- Front half of a 1600 A breaker's case: it closes three poles, 152.4 mm apart, and carries the operating parts.
- Datum: middle of the joint with the base; y toward the line end.
- Base: chambers 438 x 386 mm overall; M6 holes at x ±236, y ±60 and ±175; M8 threads at (±72, 70), (±72, 189) and (±76, -189); 6 mm dowels at (±236, 0).
- Base, left pole: a recess round the chamber, 139.2 x 391.4 mm and 5 mm deep, takes a lip; a notch in the pole wall at x -83 lets the crossbar swing, 68.5 mm about an axis at y -50, 75 mm below the joint.
- Clamped in the joint: a lid over the whole right pole, and hoods over the left and middle arc chambers, from y 56 to the line end. They keep the arc's gas from the actuator, the trip plugs and the knob's slot.
- Through the pole walls at x ±83: sensor leads at y -165, just above the joint; through the right one also the trip paddle's hub, 20 mm, at y -88, 12 mm above the joint.
- Operating parts sit 112 mm above the joint: handle spigot, 10 mm, at (-73, 95.5); M6 slider guides at (-40, -30), (40, -30) and (40, 5); trip plugs at (102.5, 27).
- A knob, 30 mm wide and 16 mm along y, comes through at x 0 and travels from y -62.5 to 30.1.
- The trip actuator hangs inside the right pole, by M4 screws at (155, -144) and (155, -116).
- Also on the front: 4.2 mm tapping screws for the face at (±50, 135) and (±125.5, -102), and for the terminal guard at (±100, 198) and (±205, 198); the trip unit's M3 insert at (92.5, 93); neutral terminal at (180, 22); trip button, 7 mm, at (119, -128); padlock hasp at (-76, -94), which sinks 28 mm.
- Phase barriers, 3 mm thick, meet the line end at x ±76.2 and ±228.6.
- Assume 5 bar inside.
- 1000 a year.

Gas pressure decides this part: 0.5 x 438 x 386 = 85 kN tries to lift it. I compression mould it in SMC, which insulates and takes ribs, posts and wells in one shot.

Eight M6 and six M8 screws share the load, 6.0 kN each on average. The M6 rows are 472 mm apart, too far to hold the middle, so the M8 screws act at the pole walls through 25 mm posts. Their heads sit in deep wells on 13 mm of material, the flange's own thickness, so short screws do.

Six outer ribs on each side tie the walls to the flange. Under the 6 mm ceiling, ribs 20 mm deep cross the left and middle poles; the right pole is left clear for the actuator. That bare ceiling, 129 mm wide, would see 0.5 x 129² / 12 / (6² / 6) = 116 MPa at 5 bar, against some 70 MPa that SMC bears in tension, so the lid below must keep the gas from it. The lid presses on the cover's rim, so the 85 kN stand.

The knob's slot is 34 x 114.6 mm: 2 mm of room at each side and 3 mm at each end of its travel. At the line end, ribs stand beside each barrier, 0.5 mm away at the joint, so gas from one pole has no straight way to the next.

CAD program (FreeCAD, mm):

```python
"""Breaker cover. The joint with the base lies at z = 110; z rises toward the front."""

import math
import FreeCAD as App
import Part
from FreeCAD import Vector

FRAME_T = 2.5
CLEAR = 7
INSERT_HOLE = 8.8
POLE_PITCH = 152.4
POLES = (-POLE_PITCH, 0, POLE_PITCH)
LAMINATE_T = 3
GUARD_SCREWS = [(x, 198) for x in (-205, -100, 100, 205)]
CASE_W, CASE_L, CHAMBER_L, CASE_WALL = 454, 414, 386, 6
SPLIT_Z, TOP_Z, BARRIER_X = 110, 222, 80
CASE_SCREWS = [(x, y) for x in (-236, 236) for y in (-175, -60, 60, 175)]
FLANGE_T = 13
ARC_WALL_Y = 70
HOOD_SCREWS = [(x, y) for x in (-72, 72) for y in (ARC_WALL_Y, 189)]
WALL_SCREWS = [*HOOD_SCREWS, (-76, -189), (76, -189)]  # they hold the pole walls shut
WALL_HOLE = 9
WALL_POST_D = 25
WALL_WELL_D = 17.4
BARRIER_RIB_X, BARRIER_RIB_Y, BARRIER_RIB_L = (POLE_PITCH - LAMINATE_T - CASE_WALL) / 2 - 0.5, 208, 24  # from a pole's middle
CASE_DOWELS, DOWEL_D = [(-236, 0), (236, 0)], 6  # captive in blind holes
WALL_ROOT_R = 2
RIB_ROOT_R = 1.5
LID_T = 5
LID_SEAT = 3
LID_PLAY = 0.2
CHAMBER_W = 2 * (POLE_PITCH - BARRIER_X - CASE_WALL)
LID_W, LID_L, LID_Z, POLE_WALL_X = CHAMBER_W + 2 * LID_SEAT, CHAMBER_L + 5, SPLIT_Z - LID_T, BARRIER_X + CASE_WALL / 2
HOOD_Y = 56
HOOD_LEDGE = 4
CEILING_RIB_H, CEILING_RIB_YS, LEFT_RIB_YS = 20, (-140, -86, 58, 112, 155), (-40, 6)
CASE_RIB_YS, LEAD_NOTCH_Y, LEAD_NOTCH = (-135, -100, -30, 30, 100, 135), -165, 6
PLUG_WINDOW, NEUTRAL_TERMINAL, TERMINAL_PITCH = (102.5, 27), (180, 22), 9.5
OPEN_ANGLE = 22
LINK_W = 20
CARRIER_TOP = 33
CROSSBAR_SIZE = 30
CROSSBAR_Y = -7
CROSSBAR_SWEEP = 68.5
KNOB_R = 139
KNOB_D = 16
YOKE_OFF = 10
PADDLE_HUB_D = 20
CRANK_R, CRANK_OFF, ROD_L, ROD_X = 63, -41, 55, -27
SLIDER_T = 12
SLIDER_GUIDES = [(-40, -30), (40, -30), (40, 5)]
KNOB_SLOT_W = 34
CRANK_STOP_W = 10
SPIGOT_D = 10
DRIVE_Z = TOP_Z + SLIDER_T
ACTUATOR = (155, -130)
ACTUATOR_SCREW_Y = 14
FACE_SCREWS = [(-50, 135), (50, 135), (-125.5, -102), (125.5, -102)]
HANDLE_AT = Vector(-73, 95.5, 0)
HANDLE_RESET = -26
HANDLE_ON = 79
BUTTON = (119, -128)
BUTTON_D = 7
HASP, HASP_W, HASP_STROKE = (-76, -94), 20, 20
HASP_KEY_Y, HASP_KEY_L, HASP_WELL = HASP_W / 2 + 3 * FRAME_T, 18, HASP_STROKE + 8
TRIP_X = 92.5
TRIP_SCREW = (TRIP_X, 93)
POLE_PIVOT = Vector(-50, 35, 0)
YOKE_PIVOT = Vector(-26, 95, 0)
LATCH_PIVOT = Vector(-88, 122, 0)
UP = Vector(0, 0, 1)
RIGHT = Vector(1, 0, 0)


def turned(point, angle):
    return App.Rotation(UP, angle).multVec(Vector(*point))


def crank_pin(handle):
    return HANDLE_AT + turned((CRANK_R, 0, 0), CRANK_OFF + handle)


def slider_pin(handle):
    pin = crank_pin(handle)
    return Vector(ROD_X, pin.y - math.sqrt(ROD_L**2 - (pin.x - ROD_X) ** 2), 0)


def slider_travel(handle):
    return slider_pin(handle).y - slider_pin(0).y


CROSSBAR_HEEL = POLE_PIVOT + turned((CROSSBAR_Y - CROSSBAR_SIZE / 2, CARRIER_TOP + CROSSBAR_SIZE, 0), OPEN_ANGLE)
KNOB_Y = YOKE_PIVOT.x + turned((0, KNOB_R, 0), YOKE_OFF).x
KNOB_SLOT = slider_travel(HANDLE_RESET) - KNOB_D / 2 - 3, slider_travel(HANDLE_ON) + KNOB_D / 2 + 3


def outline(*corners):
    """A polygon's face."""
    return Part.Face(Part.makePolygon([*corners, corners[0]]))


def holes(points, d, depth, z):
    """Cores for upright holes, to that depth on both sides of z."""
    return [Part.makeCylinder(d / 2, 2 * depth, Vector(*point) + Vector(0, 0, z - depth)) for point in points]


def drafted(at, width, length, radius, z0, z1, draft=1, blend=0):
    """A moulded block or pocket that has its size at z0 and narrows toward z1, where its edges may be blended."""
    height = abs(z1 - z0)
    lean = height * math.tan(math.radians(draft))
    x, y = width / 2, length / 2
    cx, cy = x - radius, y - radius  # the corners' centres
    block = outline(
        Vector(-cx, -y, 0), Vector(-cx, y, 0), Vector(-cx, y - lean, height), Vector(-cx, lean - y, height)
    ).extrude(Vector(2 * cx, 0, 0))
    across = outline(
        Vector(-x, -cy, 0), Vector(x, -cy, 0), Vector(x - lean, -cy, height), Vector(lean - x, -cy, height)
    ).extrude(Vector(0, 2 * cy, 0))
    if radius:
        corners = []
        for i, centre in enumerate((Vector(cx, cy, 0), Vector(-cx, cy, 0), Vector(-cx, -cy, 0), Vector(cx, -cy, 0))):
            corner = Part.makeCone(radius, radius - lean, height, centre, UP, 90)
            corners.append(corner.rotated(centre, UP, 90 * i))
        block = block.multiFuse([across, *corners]).removeSplitter()
    else:
        block = block.common(across)
    if blend:
        block = block.makeFillet(blend, [e for e in block.Edges if e.CenterOfMass.z > height - 0.01])
    if z1 < z0:
        block = block.rotated(Vector(0, 0, 0), RIGHT, 180)
    return block.translated(Vector(at[0], at[1], z0))


def bosses(points, d, z0, z1, draft=1):
    """Moulded posts or cores that rise from z0 and are d across at their tip, z1."""
    root = d / 2 + abs(z1 - z0) * math.tan(math.radians(draft))
    radii = (root, d / 2) if z1 > z0 else (d / 2, root)
    return [Part.makeCone(*radii, abs(z1 - z0), Vector(*point) + Vector(0, 0, min(z0, z1))) for point in points]


def middle(edge):
    return edge.valueAt((edge.FirstParameter + edge.LastParameter) / 2)


def add_rooted(part, feature, radius):
    """Adds a feature and rounds the sharp inside corners that it makes."""
    solid = part.fuse(feature).removeSplitter().Solids[0]
    roots = []
    for edge in solid.Edges:
        if edge.Degenerated:
            continue
        point = middle(edge)
        normals = [face.normalAt(*face.Surface.parameter(point)) for face in solid.ancestorsOfType(edge, Part.Face)]
        if normals[0].cross(normals[-1]).Length < 0.3:
            continue
        # beside an inside corner, this point is in the material
        if not solid.isInside(point + (normals[0] - normals[-1]) * 0.01, 1e-6, False):
            continue
        if feature.distToShape(Part.Vertex(point))[0] < 0.001:
            roots.append(edge)
    return solid.makeFillet(radius, sorted(roots, key=lambda edge: tuple(middle(edge))))


def grid(xs, ys):
    return [(x, y) for x in xs for y in ys]


def both(size, about=0):
    return about - size, about + size


def case_shell(back):
    return drafted((0, 0), CASE_W, CASE_L, 10, SPLIT_Z, back, blend=5)


def case_flange(part, back, rib_end):
    """The flange for the case screws, and ribs that back the walls against the arc's pressure."""
    part = add_rooted(part, drafted((0, 0), CASE_W + 38, CHAMBER_L - 6, 8, SPLIT_Z, back), WALL_ROOT_R)
    ribs = [drafted((0, y), CASE_W + 30, CASE_WALL, 0, back, rib_end) for y in CASE_RIB_YS]
    return add_rooted(part, Part.makeCompound(ribs), RIB_ROOT_R)


def barrier_ribs(part, back):
    """They lap the phase barriers, so that the gas of one pole's vent can't reach the next."""
    xs = [x for pole in POLES for x in both(BARRIER_RIB_X, pole)]
    roots = [drafted((x, BARRIER_RIB_Y), CASE_WALL, BARRIER_RIB_L / 2, 0, SPLIT_Z, back - 8, 0.5) for x in xs[1:-1]]
    part = add_rooted(part, Part.makeCompound(roots), RIB_ROOT_R)  # as far as the end wall is flat
    ribs = [drafted((x, BARRIER_RIB_Y), CASE_WALL, BARRIER_RIB_L, 2, SPLIT_Z, back, 0.5) for x in xs]
    return part.multiFuse(ribs).removeSplitter()


def chambers(floor):
    """The three pole chambers, open at the split."""
    pockets = [drafted((0, 0), 2 * BARRIER_X, CHAMBER_L, 6, SPLIT_Z, floor, blend=CASE_WALL / 2)]
    for x in both(POLE_PITCH):
        pockets.append(drafted((x, 0), CHAMBER_W, CHAMBER_L, 6, SPLIT_Z, floor, blend=CASE_WALL / 2))
    return pockets


def slant(height, draft=0.5):
    """What a moulding's width loses over that height."""
    return 2 * height * math.tan(math.radians(draft))


def crossbar_notch(x, play=0):
    """The crossbar's way through the base's pole wall; as it opens, it lands flat on the slope."""
    floor, fore = POLE_PIVOT.y + 19, POLE_PIVOT.x + 11 - play
    slope = [
        Vector(x, CROSSBAR_HEEL.x + play - (z - CROSSBAR_HEEL.y) * math.tan(math.radians(OPEN_ANGLE)), z)
        for z in (SPLIT_Z, floor)
    ]
    return outline(*slope, Vector(x, fore - 1, floor), Vector(x, fore, SPLIT_Z))


def notch_tongue(x):
    """Fills that notch above the crossbar's sweep."""
    tongue = crossbar_notch(x - CASE_WALL, 2 * LID_PLAY).extrude(Vector(2 * CASE_WALL, 0, 0))
    tongue = tongue.common(drafted((x, POLE_PIVOT.x), CASE_WALL, CHAMBER_L, 0, SPLIT_Z, POLE_PIVOT.y))
    sweep = Part.makeCylinder(CROSSBAR_SWEEP, 2 * CASE_W, Vector(-CASE_W, POLE_PIVOT.x, POLE_PIVOT.y), RIGHT)
    return tongue.cut(sweep)


ceiling = TOP_Z - CASE_WALL
left, ledge = CASE_WALL - CASE_W / 2, [y for _, y in HOOD_SCREWS[:2]]
well, well_w, well_l = (HASP[0] + HASP_KEY_L / 2 - 0.5, HASP[1] + 1.5 * FRAME_T), HASP_KEY_L + 4, 2 * HASP_KEY_Y - FRAME_T + 1

part = case_shell(TOP_Z)
part = case_flange(part, SPLIT_Z + FLANGE_T, 200)
part = barrier_ribs(part, TOP_Z)
part = part.cut(chambers(ceiling))

ribs = []
for ys, end in ((CEILING_RIB_YS, POLE_WALL_X), (LEFT_RIB_YS, -POLE_WALL_X)):
    for y in ys:
        ribs.append(drafted(((left + end) / 2, y), end - left, CASE_WALL, 0, ceiling, ceiling - CEILING_RIB_H))
part = part.multiFuse(ribs).removeSplitter()
ledges = [
    drafted((x, sum(ledge) / 2), 2 * HOOD_LEDGE + slant(ceiling - SPLIT_Z), ledge[1] - ledge[0], 0, ceiling, SPLIT_Z, 0.5)
    for x in both(BARRIER_X)
]  # holds the middle hood's edge
part = part.multiFuse(ledges).removeSplitter()
part = part.multiFuse(bosses(WALL_SCREWS, WALL_POST_D, ceiling, SPLIT_Z, 0.5)).removeSplitter()
part = part.cut(bosses(WALL_SCREWS, WALL_WELL_D, TOP_Z, SPLIT_Z + FLANGE_T, 0.5))

lip = drafted((-POLE_PITCH, 0), LID_W, LID_L, 9, SPLIT_Z, LID_Z + LID_PLAY)  # a lip round the left pole breaks the joint
lip = lip.cut(drafted((-POLE_PITCH, 0), CHAMBER_W + LID_PLAY, CHAMBER_L + LID_PLAY, 6, LID_Z, SPLIT_Z))
lip = lip.common(Part.makeBox(CASE_W, CASE_L, TOP_Z, Vector(-CASE_W, HOOD_Y - LID_PLAY - CASE_L, 0)))
part = part.fuse(lip).removeSplitter()
part = part.fuse(notch_tongue(-POLE_WALL_X)).removeSplitter()

part = part.cut([
    drafted((POLE_WALL_X, LATCH_PIVOT.x), 14, PADDLE_HUB_D + 10 + 3 * LID_PLAY, 0, SPLIT_Z, LATCH_PIVOT.y + LID_PLAY),  # for the lid's saddle
    Part.makeCylinder(
        (PADDLE_HUB_D + 0.8) / 2, 2 * CASE_WALL, Vector(POLE_WALL_X - CASE_WALL, LATCH_PIVOT.x, LATCH_PIVOT.y), RIGHT
    ),
])
part = part.cut([
    drafted((x, LEAD_NOTCH_Y), 14, LEAD_NOTCH + 0.4, 0, LID_Z, SPLIT_Z + LEAD_NOTCH) for x in both(POLE_WALL_X)
])  # the sensors' leads are sealed in here
part = part.cut(
    drafted((0, KNOB_Y + sum(KNOB_SLOT) / 2), KNOB_SLOT_W, KNOB_SLOT[1] - KNOB_SLOT[0], 2, TOP_Z, ceiling)
)  # for the knob
part = part.fuse(drafted(well, well_w + 7, well_l + 7, 5, ceiling, TOP_Z - HASP_WELL - 4, blend=3)).removeSplitter()
part = part.cut(drafted(well, well_w, well_l, 1, TOP_Z, TOP_Z - HASP_WELL, 0.5))  # the hasp's key bears on its upper wall

crank_stop = drafted(
    (CRANK_R - 12, 0.1 - (LINK_W + CRANK_STOP_W) / 2), 24, CRANK_STOP_W, 2, TOP_Z, DRIVE_Z - 1, blend=1
)  # stops the crank at RESET
crank_stop = crank_stop.rotated(Vector(0, 0, 0), UP, CRANK_OFF + HANDLE_RESET).translated(HANDLE_AT)
terminal_screws = grid([NEUTRAL_TERMINAL[0]], both(1.5 * TERMINAL_PITCH, NEUTRAL_TERMINAL[1]))
part = part.multiFuse([
    *bosses(SLIDER_GUIDES, 18, ceiling, ceiling - 5.5),
    *bosses(FACE_SCREWS, 10, ceiling, ceiling - 10),
    crank_stop,
    *bosses([HANDLE_AT], 18, ceiling, ceiling - 7),
    *bosses([TRIP_SCREW], 11, ceiling, ceiling - 7),
    *bosses(terminal_screws, 10, ceiling, ceiling - 10),
]).removeSplitter()

part = part.cut([
    *holes(SLIDER_GUIDES, INSERT_HOLE, 9.5, TOP_Z),
    *holes(FACE_SCREWS + GUARD_SCREWS, 3.3, 14, TOP_Z),
    *holes([HANDLE_AT], SPIGOT_D + 0.2, 9, TOP_Z),
    *holes([BUTTON], BUTTON_D + 0.4, CASE_WALL, TOP_Z),
    *holes([TRIP_SCREW], 4.6, 9, TOP_Z),
    *holes(grid([ACTUATOR[0]], both(ACTUATOR_SCREW_Y, ACTUATOR[1])), 4.5, CASE_WALL, TOP_Z),
    drafted(PLUG_WINDOW, 26, 26, 2, TOP_Z, ceiling),  # for the trip unit's plugs, over the pole lid
    *holes(grid([NEUTRAL_TERMINAL[0]], both(TERMINAL_PITCH / 2, NEUTRAL_TERMINAL[1])), 4.5, CASE_WALL, TOP_Z),
    *holes(terminal_screws, 3.3, 14, TOP_Z),
])
part = part.cut([
    *holes(CASE_SCREWS, CLEAR, FLANGE_T, SPLIT_Z),
    *holes(WALL_SCREWS, WALL_HOLE, FLANGE_T, SPLIT_Z),
    *holes(CASE_DOWELS, DOWEL_D + 0.2, 7, SPLIT_Z),
])

result = part.removeSplitter()
Part.show(result)
```
